- Closes the underside of a spraying quadcopter's electronics body, to IP65; 60 a year.
- Datum: body centre, in the plane of the arms; x right, y forward, z up, mm.
- Shell rim above: face at z −10, corners (±38, ±180), (±104, ±104), (±104, ±93), (±72, ±65). A foam strip 4 wide fills the last 2 mm.
- Frame plate: z −18 to −16. Legs and battery box press up at z −23. Metal sleeves of 6.5 diameter pass between them at (±42, ±20), (±57, ±20) and (±19, ±86), and carry the screws' preload.
- Two M3 screws come down from the shell at (±63, 6); its ledge's underside is at z 6. The plate has slots there.
- Battery leads rise at (0, 78) in a stopper for a 24 × 12 slot; the plate's opening is 28 × 16.
- Arm seals at the four corners, 34 wide as fitted, reach down to z −17.
- A 12 mm breathing membrane sits at (0, −68).

A shallow pan with tall posts and a collar, needed 60 times a year, suits printing in PA12 powder: no mould, and every feature comes in one piece.

The floor is 2 mm thick. The sides lean in by 4.5 mm toward it, and their wall grows from 2 mm at the floor to 4 mm at the rim, which gives the foam its full land.

Twelve 12 mm bosses fill the height from z −23 to the plate, so legs and box bear on solid nylon. Their 6.8 mm holes let the sleeves through, and the preload stays in the metal. So nothing squeezes the nylon faces shut, and put together dry the tray would miss IP65: water could creep in under a leg, up the 0.15 mm gap round a sleeve and over the boss into the pan. Before the tray goes up against the plate, each boss therefore gets an unbroken 1 mm bead of neutral-cure silicone on its top, midway along the 2.6 mm land round the hole, and the screws are tightened while it is wet. The beads close that way in; whenever the tray comes down, they are scraped off and laid anew.

Two 8 mm posts rise through the plate's slots to z 6 and take M3 brass inserts for the shell's screws. Round the battery leads a collar with a 1.7 mm wall stands 1 mm above the plate, so the leads never touch its edge. Notches at the corners clear the arm seals, and a 4 mm hole under the membrane lets the body breathe.

The model, in FreeCAD:

```python
"""Lower tray."""

import math
import FreeCAD as App
import Part
from FreeCAD import Vector

MOTOR_XY, ARM_ANGLE = 325, 41
INSERT_L = 6
LEAD_IN = 0.5
NYLON_FIT = 0.3
LIMITER_D = 6.5
SOCKET_H = 32
PLATE_T = 2
DECK_Z = SOCKET_H / 2
WAIST_SPACER, END_SPACER, LEG_SCREW = (42, 20), (19, 86), (57, 20)
LEAD_SLOT_Y, LEAD_SLOT = 78, (24, 12)
WALL = 2
RIM_Z = -10
LEDGE_Z = 8
NOSE, CORNER, TIP, SHOULDER, WAIST = 180, 146.5, 104, -2, 72
RIM = [(90, NOSE), (ARM_ANGLE, CORNER), (0, TIP), (ARM_ANGLE - 90, SHOULDER), (0, WAIST)]
LEDGE_SCREW = (63, 6)
GASKET_T = 2
GASKET_W = 4
SEAL_SEAT = 34
SEAL_T = 6
SEAL_STATION = -318.3
VENT_AT = (0, -68)
TRAY_Z, TRAY_TAPER = -23, 4.5
Z = Vector(0, 0, 1)


def way(angle):
    return Vector(math.cos(math.radians(angle)), math.sin(math.radians(angle)), 0)


def both(x, *rest):
    return [(x, *rest), (-x, *rest)]


def four(x, y, *rest):
    return [(sx * x, sy * y, *rest) for sx, sy in ((1, 1), (-1, 1), (-1, -1), (1, -1))]


def all_round(quarter):
    """A whole outline from its front right quarter, given from the nose to the waist."""
    right = quarter + [(x, -y) for x, y in quarter[::-1]]
    return (right + [(-x, y) for x, y in right[::-1]])[::-1]


def rim(inset):
    """The outline of the shell's rim, moved inward."""
    corners = []
    for (a, p), (b, q) in zip(RIM, RIM[1:]):
        u, v, p, q = way(a), way(b), p - inset, q - inset
        corners.append(((p * v.y - q * u.y) / u.cross(v).z, (q * u.x - p * v.x) / u.cross(v).z))
    return all_round(corners)


ARM_HEADINGS = (ARM_ANGLE, 180 - ARM_ANGLE, 180 + ARM_ANGLE, -ARM_ANGLE)
ARM_PLACES = [App.Placement(Vector(*at), App.Rotation(Z, a))
              for at, a in zip(four(MOTOR_XY, MOTOR_XY, 0), ARM_HEADINGS)]
SPACERS = four(*WAIST_SPACER) + four(*END_SPACER)


def boss(spots, d, height):
    """Round bosses that rise from the spots."""
    return [Part.makeCylinder(d / 2, height, Vector(*p)) for p in spots]


def hole(spots, d, depth, lead=0):
    """Cutters for holes that rise from the spots, with a lead-in chamfer."""
    cutters = boss(spots, d, depth)
    if lead:
        cutters += [Part.makeCone(d / 2 + lead, d / 2, lead, Vector(*p)) for p in spots]
    return cutters


def outline(points, z):
    return Part.makePolygon([Vector(x, y, z) for x, y in points + points[:1]])


def slot(length, width, z, height):
    """An upright slot for the battery leads, with round ends."""
    r = width / 2
    x = length / 2 - r
    y = LEAD_SLOT_Y
    wire = Part.Wire([
        Part.LineSegment(Vector(-x, y - r, z), Vector(x, y - r, z)).toShape(),
        Part.Arc(Vector(x, y - r, z), Vector(x + r, y, z), Vector(x, y + r, z)).toShape(),
        Part.LineSegment(Vector(x, y + r, z), Vector(-x, y + r, z)).toShape(),
        Part.Arc(Vector(-x, y + r, z), Vector(-x - r, y, z), Vector(-x, y - r, z)).toShape(),
    ])
    return Part.Face(wire).extrude(Vector(0, 0, height))


top, floor, plate = RIM_Z - GASKET_T, TRAY_Z + WALL, -DECK_Z - PLATE_T
tray = Part.makeLoft([outline(rim(0.3 + TRAY_TAPER), TRAY_Z), outline(rim(0.3), top)], True, True)
tray = tray.cut(Part.makeLoft([outline(rim(TRAY_TAPER + 1.5), floor), outline(rim(GASKET_W + 0.3), top)], True, True))

# notches for the arm seals
notch = Part.makeBox(2 * SEAL_T, SEAL_SEAT, SEAL_SEAT,
                     Vector(SEAL_STATION - SEAL_T / 2, -SEAL_SEAT / 2, -SEAL_SEAT / 2))
tray = tray.cut([notch.transformed(place.toMatrix()) for place in ARM_PLACES])
tray = tray.cut(hole([(*VENT_AT, TRAY_Z)], 4, WALL))

# bosses round the sleeves; a bead of silicone seals the top of each to the plate
fixings = [(x, y, TRAY_Z) for x, y in SPACERS + four(*LEG_SCREW)]
tray = tray.fuse(boss(fixings, 12, plate - TRAY_Z)).removeSplitter()
tray = tray.cut(hole(fixings, LIMITER_D + NYLON_FIT, 6, LEAD_IN))

# posts for the ledge screws
tray = tray.fuse(boss(both(*LEDGE_SCREW, floor), 8, LEDGE_Z - WALL - floor))
seat_depth = INSERT_L + 1.5
tray = tray.cut(hole(both(*LEDGE_SCREW, LEDGE_Z - WALL - seat_depth), 3 + 1, seat_depth))

# collar that keeps the battery leads off the plate's edge
tray = tray.fuse(slot(LEAD_SLOT[0] + 3.4, LEAD_SLOT[1] + 3.4, floor, 1 - DECK_Z - floor))
tray = tray.cut(slot(*LEAD_SLOT, TRAY_Z, 1 - DECK_Z - TRAY_Z))

result = tray.removeSplitter()
Part.show(result)
```
